- The player's left ring finger moves a trumpet slide with this part, in both directions.
- Datum: the middle of a holder on the slide. It has a 4 mm square hole, 15.5 mm long, parallel to the slide. An M3 thumbscrew enters at the middle, from the ring's side, and presses the part against the far wall.
- The holder reaches 5 mm from the hole's centre on that side.
- The finger's centre lies about 10 mm to that side. It must be adjustable from 20 to 65 mm along the slide from the datum.
- Fingers up to 20 mm thick.
- Load: 40 N along the slide.
- Sweat.
- 4,000 a year.

To suit different hands, the ring stands on a long rod that slides in the holder. The rod is 3.5 mm square: loose enough in the 4 mm hole to move easily, yet its corners can't turn past the walls. It runs 67 mm from the ring's centre, so at the 65 mm setting the M3 screw still bears on it fully.

The ring is 21 mm inside, 7 mm wide and 1.5 mm thick, with its inner edges rounded by 0.4 mm. The rod joins it at a tangent, which leaves the opening clear.

I cast ring and rod in one piece of brass and nickel-plate it. The rod bends with 40 x 10.25 = 410 N mm, or 58 MPa. The ring's wall beside the rod is worse: about 0.59 x 40 x 11.25 = 266 N mm, or 100 MPa, against roughly 120 at yield. That, and the screw's grip, need a test.

CAD program (CadQuery, mm):

```python
"""Finger ring. The origin is on the rod's axis, level with the ring's centre; the rod runs toward -Y and the ring lies toward -X.
The brief's datum, the middle of the holder, is 20 to 65 mm along the rod from here, as the ring is set."""

import cadquery as cq

ring_d, ring_wall, ring_w, ring_rod, ring_rod_l = 24, 1.5, 7, 3.5, 67

ring_x = ring_rod / 2 - ring_d / 2

rod = (
    cq.Workplane("XZ")
    .rect(ring_rod, ring_rod)
    .extrude(ring_rod_l)
    .edges("|Y")
    .fillet(0.5)
)

bore = (
    cq.Workplane("XY")
    .center(ring_x, 0)
    .circle(ring_d / 2 - ring_wall)
    .extrude(ring_w / 2, both=True)
)

result = (
    cq.Workplane("XY")
    .center(ring_x, 0)
    .circle(ring_d / 2)
    .extrude(ring_w / 2, both=True)
    .union(rod)
    .cut(bore)
    .edges("%CIRCLE")
    .filter(lambda e: 1 < e.radius() < ring_d / 2 - 1)
    .fillet(0.4)
)
```
